- Needed: 240 a year, eight in each robot.
- Job: curl a robot finger's tip as the finger bends, by tying the tip to the palm.
- Datum: knuckle axis, finger straight. The knuckle pin is 3 mm thick and crosses the link's path.
- Palm end: a 2 mm pin, 5 mm towards the palm side and 5 mm above the datum.
- Tip end: a 2 mm pin, 4.7 mm towards the back of the hand and 32.8 mm below the datum. It sits in a slot 2.0 mm wide.
- The finger bends from 0 to 85°.
- Load: about 50 N of thrust when the tip is pushed open; allow 100 N.
- Dry indoor use, touched by hands and objects.

The pins are √(9.7² + 37.8²) = 39.0 mm apart, and the slot allows a flat strip. I cut it by laser from 1.52 mm stainless 304, which leaves about 0.25 mm of play on each side, needs no coating, and gives 240 pieces a year from one sheet program.

The knuckle pin sets the width. With the finger straight, the link's middle line passes 3.6 mm from the pin's centre. Half of a 3 mm bar and the pin's 1.5 mm radius leave 0.6 mm of air; a 4.5 mm bar would touch.

Thrust makes buckling the case to check. For a 3 × 1.52 mm strip of this length Euler's formula gives π² × 193,000 × 0.88/39² = about 1,100 N, but that is 241 MPa, above the steel's yield of about 215 MPa. Johnson's formula, which allows for yield, gives 215 × (1 − 215/(4 × 241)) = 167 MPa, or about 760 N, over seven times the allowance.

The ends are 4.6 mm round eyes with 2.25 mm holes, which turn freely on the pins.

The model, in CadQuery:

```python
"""Finger link. Flat, from its eye on the palm along y."""

import math
import cadquery as cq

PHALANX = 38
LINK_ROOT = (-5, 5)
TIP_LEVER = (4.7, 5.2)
LINK_T = 1.52
LINK_PIN = 2
PLAY = 0.25

LINK_LENGTH = math.dist(LINK_ROOT, (TIP_LEVER[0], TIP_LEVER[1] - PHALANX))

eyes = [(0, 0), (0, LINK_LENGTH)]

result = (
    cq.Workplane("XY")
    .box(3, LINK_LENGTH, LINK_T, centered=(True, False, True))
    .union(cq.Workplane("XY").pushPoints(eyes).circle(2.3).extrude(LINK_T / 2, both=True))
    .faces(">Z")
    .workplane(origin=(0, 0, 0))
    .pushPoints(eyes)
    .hole(LINK_PIN + PLAY)
)
```
